We need the link between a ball nut and the vertical slide that it lifts. Origin: the screw's axis, at the nut's flange; x right, y towards the slide, z down.

The nut's body is 24 mm across and reaches 28 mm above the flange. The flange lies below, 40 mm across with flats 30 mm apart that face the slide, and has four M4 screws on a 32 mm circle at 45 degrees. The slide's face is at y 18. Its M4 screws arrive at x ±17.5, z −7 and −23, and reach 6.5 mm past that face. The slide's guide blocks begin at x −24. The hood's side stands at x 30.5 and the fixed base at y −18; the part travels past both.

Polyurethane buffers, 10 mm across and 20 mm high with M4 studs 8 mm long, must stand on the top and the underside at x 24.5, y ±8, to meet fixed stops at both ends of travel. A blow at full speed and peak thrust squeezes them by 7 mm. Peak thrust is 537 N. It moves with the slide, so weight counts. 150 a year.

The nut needs a true bore, square to its flange and parallel to the slide's face. One block milled from 6061-T6 and anodised gives all three and stays light.

The bore is 24.1 mm, so it centres the nut within 0.05 mm without the body binding. The flange's face squares the nut, and the screws only clamp it: they have more play in their holes than the body has in the bore. The block is 30 mm high, just more than the nut's body.

It is lopsided on purpose. On the left it ends at x −22, enough for the slide's screws and 2 mm short of the guide blocks. On the right it runs to 29.5 to back the buffers fully, 1 mm short of the hood. The lower buffers sit either side of the flange's widest point and clear it by about 0.8 mm at rest. Squeezed from 20 to 13 mm, they swell to about 10 × √(20/13) = 12.4 mm, or 1.2 mm a side, and press on the flange's rim. At the top of the travel the upper buffers swell as much, to 24.5 + 6.2 = x 30.7, and press about 0.2 mm into the hood's side. Look all four over for cuts after a full-speed blow.

Thrust acts 18 mm from the slide: 537 × 18 = 9.7 N m. If the screws took all of that over rows 16 mm apart, each would see about 300 N, which M4 carries easily.

All threads are blind, so no swarf or grease path opens into the bore.

The part in OpenSCAD (millimetres):

```openscad
// Z nut housing.

$fn = 96;

PITCH = 0.7;  // M4, the size of all the screws
LEAD_IN = 0.5;
NUT_FLANGE = 10;
NUT_D = 24;
FLANGE_CIRCLE = 32;
FLANGE_ANGLE = 45;
Z_NUT_HOUSING_L = 30;
Z_BUFFER_XY = [[24.5, -8], [24.5, 8]];
NUT_REACH = 18;  // from the screw to the face that the nut pushes

x = [-22, 29.5];
under = 16;
length = Z_NUT_HOUSING_L;
eps = 0.01;

// Tapped two pitches past the screw's tip, and drilled two further.
// The screw's head bears at z = 0; a 118 degree cone ends the hole.
module blind_tapped_hole(d, length) {
    core = d - PITCH;
    tapped = length + 2 * PITCH;
    drilled = length + 4 * PITCH;
    rotate_extrude()
        polygon([
            [0, -drilled - 0.3 * core],
            [core / 2, -drilled],
            [core / 2, -tapped],
            [d / 2, -tapped],
            [d / 2, eps],
            [0, eps]
        ]);
}

// A bored seat down through the housing, with a lead-in at its mouth.
module seat(d, depth) {
    translate([0, 0, -depth - eps])
        cylinder(d = d, h = depth + 2 * eps);
    translate([0, 0, -LEAD_IN])
        cylinder(r1 = d / 2, r2 = d / 2 + LEAD_IN + eps, h = LEAD_IN + eps);
}

module flange_screws() {
    for (i = [-1, 1], j = [-1, 1])
        translate([i * FLANGE_CIRCLE / 2 * cos(FLANGE_ANGLE),
                   j * FLANGE_CIRCLE / 2 * sin(FLANGE_ANGLE),
                   NUT_FLANGE])
            blind_tapped_hole(4, 16);
}

module nut_housing_screws() {
    for (i = [-1, 1], j = [-1, 1])
        translate([i * 35 / 2, NUT_REACH + 5.5, -length / 2 + j * 16 / 2])
            rotate([-90, 0, 0])
                blind_tapped_hole(4, 12);
}

module nut_buffers() {
    for (xy = Z_BUFFER_XY) {
        translate([xy[0], xy[1], 0])
            blind_tapped_hole(4, 8);
        translate([xy[0], xy[1], -length])
            rotate([180, 0, 0])
                blind_tapped_hole(4, 8);
    }
}

difference() {
    translate([x[0], -under, -length])
        cube([x[1] - x[0], under + NUT_REACH, length]);
    seat(NUT_D + 0.1, length);
    flange_screws();
    nut_housing_screws();
    nut_buffers();
}
```
